A pair of equal levers, side by side, takes energy from a cam into a breaker's closing spring and then gives it to the contacts. Design one lever, to be used on both sides; 4,000 a year.

From its pivot, with the spring released, angles count upward from horizontal toward the rear:
- pivot: a steel stub with a 12 mm end, which must turn with the lever
- spring pin: 8 mm, at 36 mm and −105.5°
- cam roller's pin: 6 mm, at 40 mm and 23°
- push pin: 8 mm, at 85 mm and 37°; it strikes the closing linkage

The spring and push pins tie the two levers together. Their shoulders meet the lever's inner face, and the cam turns 7 mm outward from that face.

The cam swings the lever up by 32°. The spring then presses with 2,090 N over both levers, 34.5 mm from the pivot, and each roller carries about 1 kN. On release the lever flies back and strikes the linkage, many thousand times in its life.

All four points lie in one plane, so each lever is a flat plate, laser-cut with its holes reamed. S355 has the strength for repeated blows and takes the weld that fixes the stub.

The plate is 6 mm thick. That leaves 1 mm to the turning cam and gives the pressed-in pins a 6 mm grip.

The section at the pivot is the most heavily stressed. Half the spring's force gives 1,045 x 34.5 = 36 N m at the pivot. There the lever is 24 mm wide with a 12 mm hole: 36,000 / 504 mm³ = 71 MPa, a fifth of the yield strength, which leaves a margin for impact.

Toward the push pin the lever narrows to 16 mm, since the far end moves fastest and weight there costs closing speed. The lower edge bulges round the roller's pin, so that the roller's 1 kN enters solid plate and not a separate finger. A flat plate has no hand, so the same piece serves either side.

The model, in build123d:

```python
"""Driving lever."""

from math import acos, atan2, cos, degrees, dist, radians, sin
from build123d import *

def polar(centre, radius, angle):
    return (centre[0] + radius * cos(radians(angle)), centre[1] + radius * sin(radians(angle)))


def bearing(a, b):
    return degrees(atan2(b[1] - a[1], b[0] - a[0]))


def knee(a, ra, b, rb, side=1):
    """Where a link of length ra from a meets one of length rb from b, left (1) or right (-1) of the line from a to b."""
    d = dist(a, b)
    return polar(a, ra, bearing(a, b) + side * degrees(acos((ra * ra + d * d - rb * rb) / (2 * ra * d))))


def rel(point, origin):
    return (point[0] - origin[0], point[1] - origin[1])


ZERO = (0, 0)
SIDES = (-1, 1)  # right, left of the line from one eye to the next
CUT = Mode.SUBTRACT
CAM_SHAFT = (74, 125)
CAM_BASE = 12
LEVER_AT = (30, 127)
LEVER_T = 6
ROLLER_R = 7
CAM_ROLLER = knee(LEVER_AT, 40, CAM_SHAFT, CAM_BASE + ROLLER_R)
PUSH_PIN, SPRING_PIN = polar(LEVER_AT, 85, 37), polar(LEVER_AT, 36, -105.5)


def discs(points, d):
    with BuildSketch() as s, Locations(*points):
        Circle(d / 2)
    return s.sketch


def lever(*eyes):
    """The outline that runs round each eye (centre, radius) and on to the next."""
    with BuildSketch() as s:
        for (a, ra), (b, rb) in zip(eyes, eyes[1:]):
            way, off = bearing(a, b), degrees(acos((ra - rb) / dist(a, b)))
            with BuildLine():
                ThreePointArc(polar(a, ra, way + off), polar(a, ra, way + 180), polar(a, ra, way - off))
                ThreePointArc(polar(b, rb, way - off), polar(b, rb, way), polar(b, rb, way + off))
                for side in SIDES:
                    Line(polar(a, ra, way + side * off), polar(b, rb, way + side * off))
            make_face()
    return s.sketch


def prism(plane, sketch, length, mode, taper):
    if not taper:
        return extrude(plane * sketch, length, mode=mode)
    drafted = extrude(sketch, abs(length), taper=taper, mode=Mode.PRIVATE)
    return add(plane * (drafted if length > 0 else drafted.mirror(Plane.XY)), mode=mode)


def along_x(sketch, x0, x1, mode=Mode.ADD, taper=0):
    """Extrudes a sketch in (y, z)."""
    return prism(Plane.YZ.offset(x0), sketch, x1 - x0, mode, taper)


spring, roller, push = (rel(point, LEVER_AT) for point in (SPRING_PIN, CAM_ROLLER, PUSH_PIN))
with BuildPart() as p:
    along_x(lever((spring, 9), (ZERO, 12), (push, 8)) + lever((ZERO, 11), (roller, 8), (push, 7)), 0, LEVER_T)
    along_x(discs([ZERO], 12) + discs([spring, push], 8) + discs([roller], 6), 0, LEVER_T, CUT)

result = p.part
```
